A white moulded control panel needs a coloured face with the temperature scale on it. Positions are in mm from the middle of the panel's lower edge, x to the right and y up.
- The flat panel is 148 wide and 98.5 high, with its top and bottom edges rounded to 3.5.
- Lamps look out through 3.4 mm holes at (27.5, 63), (57, 63) and (61.5, 27.5).
- A collar 20.6 in diameter stands up at (42, 43.5). The knob over it is 26.5 across and runs 0.8 above the panel.
- Clockwise from the top, the pointer shows off at -150°, 0 °C at -120° and 130 °C at +120°, evenly spaced. Mark off and every 10 °C.
- The marks must survive years of wiping with 70% ethanol.
- 1,500 a year.

Printed marks can wear off under ethanol, so the scale is cut out instead: 15 holes of 1.5 mm through which the white panel shows. One laser pass makes dots, lamp holes and outline in polyester film, with no printing.

The dots lie on a 15.2 mm radius. Their inner edges are at 14.45 mm, 1.2 mm outside the knob, so it doesn't cover them when seen square on. The collar's hole is 21 mm, which leaves 0.2 mm all round for placing the film.

At 0.25 mm the film still leaves 0.55 mm under the knob. It measures 146.5 x 74 mm, which keeps it 0.75 mm inside the panel's sides and well clear of the rounded edges, where it would lift. The corners have a 6 mm radius, so a cloth finds no point to catch. Adhesive holds it.

The part in build123d (millimetres):

```python
"""Overlay."""

from build123d import *

GAP = 0.2
OVERLAY, OVERLAY_UP, OVERLAY_R, OVERLAY_T = (146.5, 74), 51, 6, 0.25
DIAL, SCALE_R, DOT_D = (42, 43.5), 15.2, 1.5
OFF = -150
SCALE_END = 120
DOTS = [OFF] + [SCALE_END * (2 * k / 13 - 1) for k in range(14)]  # off, then every 10 C to 130
COLLAR_D = 20.6
LAMPS = {"Hot lamp": (27.5, 63), "Heat lamp": (57, 63), "Power lamp": (61.5, 27.5)}
LAMP_HOLE = 3.4

with BuildPart() as overlay:
    with BuildSketch():
        with Locations((0, OVERLAY_UP)):
            RectangleRounded(*OVERLAY, OVERLAY_R)
        with Locations(*LAMPS.values()):
            Circle(LAMP_HOLE / 2, mode=Mode.SUBTRACT)
        with Locations(DIAL):
            Circle(COLLAR_D / 2 + GAP, mode=Mode.SUBTRACT)
            with Locations(*[Vector(0, SCALE_R).rotate(Axis.Z, -a) for a in DOTS]):  # the white fascia shows through the scale's dots
                Circle(DOT_D / 2, mode=Mode.SUBTRACT)
    extrude(amount=OVERLAY_T)

result = overlay.part
```
